Slurry of pH 10 to 11, up to 6 l/min, and rinse water run off the 810 mm platen of a wafer polisher, and this outer bowl must gather them in a gutter and lead them to a drain. Heights count from the deck it lies on and radii from the platen's axis: inside, it joins a floor ring that ends at 365 mm radius with an edge 3 mm high; above, it carries a band of 1.9 mm sheet, 952 mm across outside, whose lower edge is at 69.9 mm; and a drain tube of 38.1 mm outside diameter comes up 281 mm to the right of the axis and 281 mm in front of it. The machine's column stands 478 mm behind the axis, the platen's tray turns 80 mm above the deck, and the yearly need is 40.

The bowl is round and has to hold liquid, so I spin it in one piece from 316 stainless, which stands the alkaline slurry. The profile never narrows toward the top and comes straight off its mandrel. One mandrel is a tool that 40 a year can carry, and the gutter's outer corner has no seam.

The gutter's floor runs from 365 mm radius to a wall at 428 mm inside. That width takes the 38.5 mm drain hole with 13 mm of metal on its inner side. A hole of 38.1 mm would have no play for the 38.1 mm tube, and a tube slightly over size wouldn't go in. At 38.5 mm it leaves 0.2 mm all round for the weld to close. The sheet is 1.9 mm thick, so the gutter lies 1.1 mm below the floor ring's edge and liquid steps down into it. The same thickness as the band makes their weld even.

The wall stands upright to 32 mm, then a cone opens to 453 mm radius at 68 mm and sheds liquid into the gutter. A flat flange carries the band and ends flush with it at 476 mm, 2 mm clear of the column.

CAD program (OpenSCAD, mm):

```openscad
// Basin bowl.

$fn = 360;

DECK = 780;
SHEET = 1.9;  // thickness of the bowl's sheet
BEND_R = 3;  // inner bend radius
BOWL_R = 430;
BOWL_KNEE = 812;
CONE_R = 453;
CONE_TOP = 848;
BAND_R = 476;
GUTTER_R = 365;
DRAIN_AT = [281, -281];
DRAIN_D = 38.1;  // outside diameter of the drain tube
DRAIN_PLAY = 0.4;  // of the tube in its hole; the weld closes it
BEND_STEPS = 12;
eps = 0.01;

function unit(v) = v / norm(v);
function left(v) = [-v.y, v.x];

// Points of the arc that rounds corner b between a and c.
function bend(a, b, c, r) =
    let (
        way = unit(b - a),
        next = unit(c - b),
        turn = atan2(cross(way, next), way * next),
        side = sign(turn),
        heading = atan2(way.y, way.x),
        centre = b - way * r * tan(abs(turn) / 2) + left(way) * side * r
    )
    [for (i = [0 : BEND_STEPS])
        let (angle = heading + turn * i / BEND_STEPS)
        centre + side * r * [sin(angle), -cos(angle)]];

// Section of a bent sheet: one face follows the path, and the metal lies to its left.
module folded(path, thickness, radius) {
    last = len(path) - 1;
    ways = [for (k = [0 : last - 1]) unit(path[k + 1] - path[k])];
    lefts = [for (way = ways) left(way)];
    mitres = [
        lefts[0],
        for (k = [1 : last - 1]) (lefts[k - 1] + lefts[k]) / (1 + lefts[k - 1] * lefts[k]),
        lefts[last - 1]
    ];
    far = [for (k = [0 : last]) path[k] + mitres[k] * thickness];

    near_face = [
        path[0],
        for (k = [1 : last - 1])
            each bend(path[k - 1], path[k], path[k + 1],
                      cross(ways[k - 1], ways[k]) > 0 ? radius + thickness : radius),
        path[last]
    ];
    far_face = [
        far[0],
        for (k = [1 : last - 1])
            each bend(far[k - 1], far[k], far[k + 1],
                      cross(ways[k - 1], ways[k]) > 0 ? radius : radius + thickness),
        far[last]
    ];
    polygon(concat(near_face, [for (i = [len(far_face) - 1 : -1 : 0]) far_face[i]]));
}

module holes(places, diameter, start, end) {
    for (place = places)
        translate([place.x, place.y, start - eps])
            cylinder(d = diameter, h = end - start + 2 * eps);
}

module bowl() {
    difference() {
        rotate_extrude()
            folded([
                [GUTTER_R, 0],
                [BOWL_R, 0],
                [BOWL_R, BOWL_KNEE - DECK],
                [CONE_R, CONE_TOP - DECK],
                [BAND_R, CONE_TOP - DECK]
            ], SHEET, BEND_R);
        holes([DRAIN_AT], DRAIN_D + DRAIN_PLAY, 0, SHEET);
    }
}

bowl();
```
